In the belly of a toy quadcopter a soft pouch cell of 5.8 g has to stay put through a 1 m fall, taken as 300 times gravity or 17 N, without being pinched. The cell's underside is 20 × 25 mm with 1 mm rounded edges; measured from its centre, the flat plastic floor below has air slots along both sides from 8.2 mm out, and more across the rear from 12.3 mm, all of which must stay open. There is one in each of 100,000 aircraft a year, used at 0 to 40 °C.

Glue would be messy on a pouch, and a clip could dent it. Double-sided adhesive foam spreads the hold over more than half the face, and its 0.5 mm takes up small unevenness in the pouch.

The slots set the width. At 15 mm the tape ends 7.5 mm from the centre, 0.7 mm short of the side slots. Its 18 mm length ends 9 mm from the centre, 3.3 mm short of the rear ones, and keeps it on the flat of the cell.

That leaves about 269 mm² of adhesive, so 17 N is 0.06 N/mm². The bond to the pouch's film is to be tested at 60 °C, the usual limit for such a cell in discharge: a flight empties it in about five minutes, which makes it and the tape a good deal warmer than the 40 °C air. The pad is cut on a steel-rule die, with 1 mm corner radii so that the corners don't lift.

CAD program (OpenSCAD, mm):

```openscad
// Cell tape.

$fn = 96;

TAPE_T = 0.5;
PAD_CORNER = 1.0;
CELL_TAPE_SIZE = [15.0, 18.0];

module pad(size, thickness) {
    linear_extrude(thickness)
        offset(r = PAD_CORNER)
            square([size.x - 2 * PAD_CORNER, size.y - 2 * PAD_CORNER], center = true);
}

pad(CELL_TAPE_SIZE, TAPE_T);
```
